- Closes the output side of a robot joint, holds its shaft seal and clamps the outer ring of its main bearing.
- Datum: the housing's output face, z = 0, with z running into the joint.
- Bearing: 80 x 120 x 16, front face at z = 12. The fixed case behind it starts at z = 12.2, so the ring stands 0.2 proud.
- Seal: 90 x 105 x 5, running on a Ø90 hub.
- A rotating disc, Ø120, ends at z = 2.
- Housing bore: Ø140. Twelve M5 cap screws on Ø130 pass through to the housing; their heads, 5 high, must stay inside z = 0.
- Tilting moment on the bearing: 400 N m.
- Grease inside, dust and splashes outside.
- 150 a year.

The cover has to press on the bearing ring before anything else, so its flat rear face meets the ring at z = 12 while it is still 0.2 mm off the case. The screws then clamp the ring.

I turn it from 6061 tube. The seal pocket is Ø105 and opens toward the bearing; its floor at z = 6.5 leaves the 5 mm seal 0.5 mm of room. The bore, Ø91, clears the hub by 0.5 mm all round.

Outside there are two steps. The Ø120 nose comes forward to z = 3, 1 mm from the rotating disc. The Ø139.9 flange starts at z = 7, which sinks the screw heads to z = 2.

Bare metal faces alone wouldn't seal the flange itself: the 0.06 mm round its edge and the 0.2 mm behind it would lead grease and splashes past the lip seal. So the cover goes in with silicone sealant on the flange's edge and on its rear face outside Ø122, round the screw holes and clear of the ring. I choose a neutral-cure grade, which gives off no acid to rust the bearing.

Cover, bearing and case slide into the housing together, and the sealant goes on just before. Pushed forward 1 mm against the disc, the cover opens a gap of 1.2 mm to the case, enough for a thin nozzle. The screws are tightened while the sealant is wet, so that it flows out of the way and the cover still meets the ring first.

The tilting moment puts 4 x 400/(12 x 0.13) = 1.03 kN on the worst screw. That alone would bend the 5 mm flange over the 5 mm from screw circle to nose: about 39 MPa.

Tightening bends it far more. Even a class 8.8 M5 pulls about 7 kN, and 7/1.03 x 39 = 265 MPa would be close to the yield of 6061-T6, about 275 MPa. The case stops it short of that: at a little over 2 kN a screw the cover has tipped over the ring's outer edge until its rim, 9.7 mm further out, closes the 0.2 mm and rests on the case. That is 0.2/9.7 = 0.021 rad. The front of the bore, 4.7 mm from the middle of the section, is then stretched to 69 000 x 0.021 x 4.7/45.5 = 150 MPa, which the alloy bears. The remaining 5 kN or so press on a flange held on both sides, at about 95 MPa. The ring keeps at least the first 2 kN a screw, twice what the tilting moment pulls.

CAD program (build123d, mm):

```python
"""Large seal cover."""

import math
from types import SimpleNamespace
from build123d import *

JOINT_GAP = 1
RATIO, EFFICIENCY = 100, 0.75  # of the strain wave gears
JOINT_SIZES = dict(  # (J1 to J3, J4 to J6); z runs from the housing's output face to the cap, the branch points along x
    tag=("Large", "Small"),
    barrel_r=(74, 47.5), wall=(4.5, 4), top_z=(186, 119), cap_edge=(9, 6),
    seam_z=(156, 97), seam_tilt=(4, 8),
    branch_z=(86, 56), branch_r=(70, 45), branch_x=(95, 58), band_r=(72.5, 46), land=(14, 9),
    land_r=(68, 43.5), socket_r=(60, 36), spigot_bore_r=(50, 29), play=(0.06, 0.05), cord=(2, 1),  # connection under the band
    seat_r=(70, 43), ledge_z=(34, 22), ledge=(13, 9), ledge_r=(58.5, 36), case_bolt_r=(65, 39),  # cartridge seat
    m=(5, 3), radial_screw=(16, 12), case_screw=(35, 25), spline_screw=(30, 16), tie_screw=(60, 40), drive_pin=((6, 16), (4, 12)),  # screws and pins
    cover_z=(3, 2), cover_step_z=(7, 4.5), hub_r=(45, 26), seal_r=(52.5, 31), seal_w=(5, 3.5),  # lip seal
    cross_z=(12, 8), cross=((80, 120, 16), (45, 70, 10)),  # crossed roller bearing
    cup_seat=(4, 2.5), case_r=(57, 35), pilot_r=(44, 27.5),  # the flexspline's seat above the bearing, and the gear case
    clamp_r=(43.4, 26), clamp_t=(5.5, 3.5), heel=(2, 1.2), clamp_bolt_r=(35.5, 19.8), clamp_m=(4, 2.5), clamp_screw=(12, 8),  # clamp ring
    gear=(32, 20), pitch_r=(40.6, 25.4), cup=(38, 28), boss_r=(26.5, 16.5), boss=(6, 4),  # strain wave set
    cup_bolt_r=(20, 12), cup_m=(8, 5), cup_screw=(25, 16), spline_r=(55, 35), spline_w=(14, 7.5), spline_bolt_r=(50, 31),
    clip_r=(18, 11.45), clip=(1.75, 1.2), nose=(5, 3.5), clip_margin=(3, 2.3),  # circlips DIN 471 at both ends of the motor shaft
    front_rim=(9, 5), front_wall=(11, 6.5), ball=((40, 52, 7), (25, 37, 7)), tube_ball=((25, 32, 4), (15, 21, 4)),
    stator_r=(50, 30), stack=(30, 16), winding=(6, 4), air_r=(37.5, 21.5), rotor_r=(31, 16.5),  # frameless motor
    shaft_end_r=(19, 12), tube_wall=(2, 1), shield=(7, 6), shield_m=(3, 2.5), shield_bolt_r=(53.5, 32.5),
    star_r=(30, 18), pillar_r=(48, 30), board_pillar=(20, 15), cap_pillar=(25, 10), board_r=(62, 41),
    board_stud=(6, 5), cap_stud=(6, 6),  # of the pillars; the board pillar's ends inside the end shield, clear of the motor case
    board_slot=(22, 14), board_flat=(50, 32), centre_plug=((0, -41), (0, -30)), branch_plug=((19, 22), (12, 14)),
    bus_pegs=((-6.3, 6.3), (0,)), wrist_plugs=([(-4, 31)], []),  # Mini-Fit Jr 2 x 4 and Micro-Fit 2 x 2
    gear_average=(281, 64), peak=(433, 100), speed=(120, 180),  # N m that the gear bears over a cycle; in speeding up, at 23 and 8 A
    motor_torque=(4.2, 0.85), torque_constant=(0.25, 0.17),  # N m without end, and per A rms: wound to reach full speed on 48 V
    motor_amps=(15, 5), bus_amps=(20, 5),  # what the drive board carries without end
    spring_force=(900, 280), spring_travel=(2.2, 1.7), spring_t=(0.5, 0.4), spring_turns=(6, 4), waves=(4, 3),  # the brake wheel slips at 7.5 and 1.4 N m
    star_t=(3, 2), star_notch=(6, 3), washer_t=(1.5, 1), keyway=((4, 1.5), (3, 0.7)),  # brake wheel and its friction washers
    pin_d=(6, 3), pin_stroke=(5, 3), pin_height=(6, 4.5), guide_l=(10, 0), brake=("Large brake", "Brake"), brake_watts=(3, 2),  # brake pin
    bundle_d=(5.2, 2.7),  # the bus wires through the joint
)
RING_SCREWS = 12
PILOT = 2  # depth of the centring steps
BOARD_T = 1.6
CAP_RIM = 2.5
CAP_PLAY = 0.15


def joint_size(column):
    """One column of the table, with the heights at which the parts of the cartridge stack up."""
    s = SimpleNamespace(**{name: pair[column] for name, pair in JOINT_SIZES.items()})
    s.floor_z = -JOINT_GAP - s.land
    s.next_x = s.branch_x + JOINT_GAP
    s.spigot_r = s.socket_r - s.play
    s.tube_r = s.tube_ball[0] / 2
    s.boss_bore_r = s.tube_r + 0.5
    s.way_r = s.tube_r - s.tube_wall
    s.bundle_y = -s.tube_r / 3
    s.recess_z = -s.cover_z - 1
    s.clamp_z = s.cross_z + s.cross[2]
    s.cup_z = s.clamp_z + s.cup_seat
    s.motor_z = s.cup_z + s.cup
    s.spline_z = s.motor_z - s.spline_w
    s.case_z = s.motor_z + s.front_rim
    s.stack_z = s.motor_z + s.front_wall + 1 + s.winding
    s.ball_z = s.stack_z - 2 - s.ball[2]
    s.rear_ball_z = s.stack_z + s.stack + s.winding + 1
    s.shield_z = s.rear_ball_z + PILOT
    s.deck_z = s.shield_z + s.shield
    s.star_z = s.deck_z + s.pin_height - s.star_t / 2
    s.washer_z = s.star_z - s.washer_t
    s.rear_clip_z = s.star_z + s.star_t + s.washer_t + s.clip
    s.ring_top_z = s.rear_clip_z + s.clip_margin
    s.board_z = s.deck_z + s.board_pillar
    s.ceiling_z = s.board_z + BOARD_T + s.cap_pillar
    s.unit_x = s.star_r + 2
    s.lead_r = (s.air_r + s.stator_r) / 2 - 1
    s.lip_r = s.barrel_r - CAP_RIM - CAP_PLAY
    s.rated = min(s.gear_average, math.floor(s.torque_constant * s.motor_amps * RATIO * EFFICIENCY))
    return s


LARGE = joint_size(0)
CLEARANCE = {2.5: 2.9, 3: 3.4, 4: 4.5, 5: 5.5, 6: 6.6, 8: 9, 10: 11, 12: 13.5}
SUNK_HEAD = 2.24  # ISO 10642, times the thread
UNDER = (Align.CENTER, Align.CENTER, Align.MAX)
FLIP = Rot(180, 0, 0)


def sin(degrees):
    return math.sin(math.radians(degrees))


def tan(degrees):
    return math.tan(math.radians(degrees))


def figure(points):
    """A flat face through (x, y) corners; a third number rounds the corner, or chamfers it if it is negative."""
    corners = []
    for before, here, after in zip(points[-1:] + points[:-1], points, points[1:] + points[:1]):
        p, size = Vector(here[:2]), here[2] if len(here) > 2 else 0
        a, b = (Vector(before[:2]) - p).normalized(), (Vector(after[:2]) - p).normalized()
        half = a.get_angle(b) / 2
        back = size / tan(half) if size > 0 else -size
        crown = p + (a + b).normalized() * (size / sin(half) - size) if size > 0 else None
        corners.append((p + a * back, crown, p + b * back))
    edges = []
    for (start, crown, end), following in zip(corners, corners[1:] + corners[:1]):
        if (end - start).length > 1e-6:
            edges.append(Edge.make_line(start, end) if crown is None else Edge.make_three_point_arc(start, crown, end))
        if (following[0] - end).length > 1e-6:
            edges.append(Edge.make_line(end, following[0]))
    face = Face(Wire(edges))
    return face if face.normal_at().Z > 0 else -face


def section(profile):
    """Half a turned piece, from its (radius, z) corners, ready to revolve about z."""
    return Plane.XZ * figure(profile)


def circle_of(radius, count, z, start=0, down=False):
    return [Rot(0, 0, start + 360 * k / count) * Pos(radius, 0, z) * (FLIP if down else Pos()) for k in range(count)]


def plain(places, d, depth, sink=0, flat=False, ream=False, through=True):
    """A set of like holes. sink: diameter of a 90 degree countersink; flat: a counterbore."""
    return SimpleNamespace(places=places, d=d, depth=depth, sink=sink, flat=flat, ream=ream, through=through and not flat, pitch=0)


def clear(places, m, depth, sunk=False):
    return plain(places, CLEARANCE[m], depth, sink=SUNK_HEAD * m * sunk)


def drill(*sets):
    """Cuts sets of holes into the part that is being built."""
    for h in sets:
        with Locations(*h.places):
            Cylinder(h.d / 2, h.depth, align=UNDER, mode=Mode.SUBTRACT)
            if h.pitch and not h.through:
                Cylinder((h.d - h.pitch) / 2, h.depth + 2 * h.pitch, align=UNDER, mode=Mode.SUBTRACT)
            if h.sink:
                with Locations((0, 0, 0.3)):
                    Cone(h.d / 4, h.sink / 2 + 0.3, h.sink / 2 + 0.3 - h.d / 4, align=UNDER, mode=Mode.SUBTRACT)


def case_bolts(s, z):
    return circle_of(s.case_bolt_r, RING_SCREWS, z, 180 / RING_SCREWS, down=True)


def seal_z(s):
    return s.cross_z - 0.5 - s.seal_w


def seal_cover_profile(s):
    return [(s.hub_r + 0.5, s.cover_z), (s.socket_r, s.cover_z, -0.3), (s.socket_r, s.cover_step_z), (s.seat_r - s.play, s.cover_step_z, -0.3),
            (s.seat_r - s.play, s.cross_z, -0.5), (s.seal_r, s.cross_z, -0.4), (s.seal_r, seal_z(s)), (s.hub_r + 0.5, seal_z(s))]


def seal_cover_holes(s):
    return [clear(case_bolts(s, s.cover_step_z), s.m, s.cross_z - s.cover_step_z)]


s = LARGE

with BuildPart() as cover:  # fitted with wet silicone sealant on the flange's edge and rear face, clear of the bearing ring
    revolve(section(seal_cover_profile(s)), Axis.Z)
    drill(*seal_cover_holes(s))

result = cover.part
```
